A belt runs along the right side of a welding robot's forearm and needs a cover that keeps out spatter and splashes (IP54) and takes knocks from fixtures.

Datum: the wrist's bend axis; x forward, z up, mm. The forearm's rim is a chain of arcs joined by tangents, given as centre and radius: (−348, 14) R22; (−240, −292) R300, hollow; (0, 0) R58; (−225, −267) R380; (−338, 81) R32. The gasket on it is 6 wide, with eyes 11.6 across round the screws.

Ten M4 threads: (−343, 0), (−255, 15), (−155, 3), (−53, −32), (48, −18), (28, 42), (−50, 68), (−140, 96), (−324, 107), (−363, 50).

Pulleys stand 9.7 beyond the gasket's outer face, the largest 80 across on the datum. We need 1,000 a year.

A knock should land on something stiffer than thin sheet, and the outline curves all round. I cast the cover in A356 in a metal die, which 1,000 pieces a year justify, then face the gasket side and drill it.

It stands 15 mm high with a 4 mm roof. The inside is 11 mm deep and clears the pulleys by 1.3 mm. The wall is 6 mm wide at the face, the same as the gasket. The sides have 3° of draft to leave the die, and the outer edge is rounded to 13 mm so that clamps slide off.

The ten screws sit in notches open to the side, with 4 mm of metal under each head. Short screws therefore do, their heads lie below the roof, and no pocket holds water. The wall follows each notch round on the inside, so the belt space stays closed.

The model, in CadQuery:

```python
"""Right forearm cover.

The wrist's bend axis stands at x = 640, z = 0. The gasket side is y = 0, and the roof lies toward -y.
"""

import math
import cadquery as cq

FOREARM = 640
J5_AT = (FOREARM, 0)
STOCK = 3
CLEAR = 4.5
COVER_PAD = 4
COVER_H = 15
BEAM_RIM = 6

BEAM_OUTLINE = [(292, 14, 22), (400, -292, -300), (*J5_AT, 58), (415, -267, 380), (302, 81, 32)]
COVER_SCREWS = [(297, 0), (385, 15), (485, 3), (587, -32), (688, -18), (668, 42), (590, 68), (500, 96), (316, 107), (277, 50)]


def polar(r, angle, at):
    return at[0] + r * math.cos(math.radians(angle)), at[1] + r * math.sin(math.radians(angle))


def grown(outline, by):
    return [(u, v, r + by) for u, v, r in outline]


def arcs(outline):
    """Start, middle and end of each arc of an outline."""
    ways = [math.degrees(math.atan2(b[1] - a[1], b[0] - a[0]) - math.acos((a[2] - b[2]) / math.dist(a[:2], b[:2]))) for a, b in zip(outline, outline[1:] + outline[:1])]
    found = []
    for (u, v, r), start, end in zip(outline, ways[-1:] + ways[:-1], ways):
        turn = (end - start) % 360 if r >= 0 else -((start - end) % 360)
        found.append([polar(r, start + turn * f, (u, v)) for f in (0, 0.5, 1)])
    return found


def draw(plane, outline):
    """An outline of arcs and their tangent lines, drawn on a workplane."""
    spots = arcs(outline)
    path = plane.moveTo(*spots[0][0])
    for (_, middle, end), following in zip(spots, spots[1:] + spots[:1]):
        path = path.threePointArc(middle, end).lineTo(*following[0])
    return path.close()


def slab(outline, start, end, draft):
    """An outline lofted from one y level down to another, narrowing by the draft."""
    height = start - end
    base = draw(cq.Workplane("XZ", origin=(0, start, 0)), outline)
    far = grown(outline, -height * math.tan(math.radians(draft)))
    return draw(base.workplane(offset=height), far).loft(ruled=True)


def nearest(outline, at):
    """The point of an outline that is nearest to a given point."""
    spots, found = arcs(outline), []
    for (u, v, r), (_, middle, end), following in zip(outline, spots, spots[1:] + spots[:1]):
        reach = abs(r) / math.dist((u, v), at)
        foot = (u + (at[0] - u) * reach, v + (at[1] - v) * reach)
        if math.dist(foot, middle) <= math.dist(end, middle):
            found.append(foot)
        du, dv = following[0][0] - end[0], following[0][1] - end[1]
        t = ((at[0] - end[0]) * du + (at[1] - end[1]) * dv) / (du**2 + dv**2)
        t = min(max(t, 0), 1)
        found.append((end[0] + t * du, end[1] + t * dv))
    return min(found, key=lambda p: math.dist(p, at))


def cut_notches(body, level, d):
    """Drafted recesses for screw heads, open to the nearest edge of a cover."""
    for u, v in COVER_SCREWS:
        edge = nearest(BEAM_OUTLINE, (u, v))
        reach = 2 * d / math.dist(edge, (u, v))
        far = (u + (edge[0] - u) * reach, v + (edge[1] - v) * reach)
        body = body.cut(slab([(u, v, d / 2), (*far, 0.6 * d)], level, level - 60, -2))
    return body


outside = slab(BEAM_OUTLINE, STOCK, -COVER_H, 3).faces("<Y").edges().fillet(13)
outside = cut_notches(outside, -COVER_PAD, 9)

room = slab(grown(BEAM_OUTLINE, -BEAM_RIM), STOCK, -(COVER_H - 4), 3).faces("<Y").edges().fillet(7)
room = cut_notches(room, 5, 15)

# gasket face
face = draw(cq.Workplane("XZ", origin=(0, STOCK + 1, 0)), grown(BEAM_OUTLINE, 6)).extrude(STOCK + 1)

# screws
screws = cq.Workplane("XZ").pushPoints(COVER_SCREWS).circle(CLEAR / 2).extrude(COVER_PAD)

result = outside.cut(room).cut(face).cut(screws)
```
